A 0.65 kg 3D scanner has to ride beside a sanding tool that shakes at 100 Hz, without resonating. The holder is clamped between a robot's tool flange and the tool's coupling: four M6 screws on a 50 mm circle at 45°, a 31.5 mm centring boss that passes through, and a 6 mm pin at 25 mm radius, square to the scanner's side. With the flange's face as datum, the scanner's mounting face stands 54 mm from the tool's axis and has four M4 threads, 64 mm apart across and at depths of 33 and 51 mm; the tool beside it is up to 80 mm across, and 300 holders are needed a year.

The holder must be flat where it is clamped and stiff where it hangs, and 300 a year don't justify a casting. One laser-cut blank with one bend does it. 5052-H32 takes the bend without cracking, at an inside radius of 9 mm on 6 mm sheet.

Stiffness sets the width. I keep the full 84 mm all along, from the rounded end under the flange to the foot of the leg. That puts the first mode at an estimated 170 Hz, still to be tested. A 40 mm strip would have about half the stiffness and fall to some 120 Hz, too near the sander.

The leg's inner face is 48 mm from the axis, which leaves 8 mm beside the tool. The centre hole is 32 mm and the pin hole 6.15 mm, so boss and pin pass through and centre the coupling on the flange itself.

CAD program (build123d, mm):

```python
"""Scanner bracket."""

import math
from collections import namedtuple
from functools import cache
from build123d import *

PITCH = {2: 0.4, 2.5: 0.45, 3: 0.5, 4: 0.7, 5: 0.8, 6: 1, 8: 1.25, 16: 1.5}
CLEAR = {2: 2.4, 2.5: 2.9, 3: 3.4, 4: 4.5, 5: 5.5, 6: 6.6, 8: 9, 10: 11}
COUNTERSUNK = 2.24  # head of an ISO 10642 screw, in diameters
Ring = namedtuple("Ring", "m length count r start", defaults=[0])  # a circle of screws; radial ones have their heads at r
ISO_BORE = 31.5
ISO_PIN = 6
ISO_SCREW = Ring(6, 20, 4, 25, 45)
BRACKET_D, BRACKET_THICK, BRACKET_REACH, BRACKET_DROP, BRACKET_BEND, BRACKET_CORNER = 84, 6, 54, 60, 9, 5
BRACKET_PIN_HOLE = ISO_PIN + 0.15
SCANNER_SCREW_Y = 32
SCANNER_SCREW_ZS = (-33, -51)
Holes = namedtuple("Holes", "places d depth kind above", defaults=[0])  # each place has z pointing out of the metal; a countersink starts above it


def polar(r, angle, z=0.0):
    return (r * math.cos(math.radians(angle)), r * math.sin(math.radians(angle)), z)


def angles(ring):
    return [ring.start + k * 360 / ring.count for k in range(ring.count)]


def facing_up(ring, z):
    return [Pos(polar(ring.r, a, z)) for a in angles(ring)]


def drilled_depth(holes):
    """How deep the drill's full diameter goes under a blind thread or a reamed seat."""
    return holes.depth + {"tap": 2.5 * PITCH.get(holes.d, 0), "ream": 1}.get(holes.kind, 0)


def pilot(holes):
    if holes.kind.startswith("tap"):
        return round(holes.d - PITCH[holes.d] + 0.001, 2 if holes.d < 3 else 1)
    return round(holes.d - (0.2 if holes.d < 13 else 0.5), 1) if holes.kind.startswith("ream") else holes.d


def sink_d(holes):
    return COUNTERSUNK * next(m for m, d in CLEAR.items() if d == holes.d)


def drill(patterns):
    """Cuts holes in the part being built. Kinds: through, sink, flat, blind, tap, tap through, ream, ream through."""
    down = (Align.CENTER, Align.CENTER, Align.MAX)
    for holes in patterns:
        with BuildPart(mode=Mode.PRIVATE) as bit:
            Cylinder(holes.d / 2, holes.depth, align=down)
            if holes.kind == "sink":
                r = sink_d(holes) / 2
                revolve(half_section([(0, holes.above), (r + holes.above, holes.above), (0, -r)]), Axis.Z)
            if holes.kind in ("tap", "ream", "blind"):
                r, depth = pilot(holes) / 2, drilled_depth(holes)
                revolve(half_section([(0, 0), (r, 0), (r, -depth), (0, -depth - 0.6 * r)]), Axis.Z)
        with Locations(*holes.places):
            add(bit.part, mode=Mode.SUBTRACT)


def chamfered(section):
    """The corners (r, z) of a section; a third number chamfers that corner."""
    points = []
    for before, here, after in zip(section[-1:] + section[:-1], section, section[1:] + section[:1]):
        for other in (before, after) if len(here) > 2 else (None,):
            share = here[2] / math.dist(here[:2], other[:2]) if other else 0
            points.append(tuple(h + (o - h) * share for h, o in zip(here[:2], other or here)))
    return points


def half_section(section):
    with BuildSketch(Plane.XZ, mode=Mode.PRIVATE) as sketch:
        with BuildLine():
            Polyline(*chamfered(section), close=True)
        make_face()
    return sketch.sketch


ISO_PIN_AT = Pos(0, ISO_SCREW.r)


def scanner_screws(x):
    return [Pos(x, side * SCANNER_SCREW_Y, z) * Rot(0, 90, 0) for side in (-1, 1) for z in SCANNER_SCREW_ZS]


@cache
def make_scanner_bracket():
    """As wide as its disc all along, so that the scanner's first mode lies well above the sander's 100 Hz."""
    t, x = BRACKET_THICK, -BRACKET_REACH
    with BuildPart() as bracket:
        with BuildSketch(Plane.XZ) as side:
            Polygon((0, 0), (x, 0), (x, -BRACKET_DROP), (x + t, -BRACKET_DROP), (x + t, -t), (0, -t), align=None)
            fillet(side.vertices().sort_by_distance((x, 0, 0))[0], BRACKET_BEND + t)
            fillet(side.vertices().sort_by_distance((x + t, -t, 0))[0], BRACKET_BEND)
        extrude(amount=BRACKET_D / 2, both=True)
        fillet(bracket.edges().filter_by(Axis.X).group_by(Axis.Z)[0], BRACKET_CORNER)
        with BuildSketch():
            Circle(BRACKET_D / 2)
            split(bisect_by=Plane.YZ)
        extrude(amount=-t)
        drill([Holes([Pos()], ISO_BORE + 0.5, t, "through"), Holes(facing_up(ISO_SCREW, 0), CLEAR[ISO_SCREW.m], t, "through"),
               Holes([ISO_PIN_AT], BRACKET_PIN_HOLE, t, "through"), Holes(scanner_screws(x + t), CLEAR[4], t, "through")])
    return bracket.part


result = make_scanner_bracket()
```
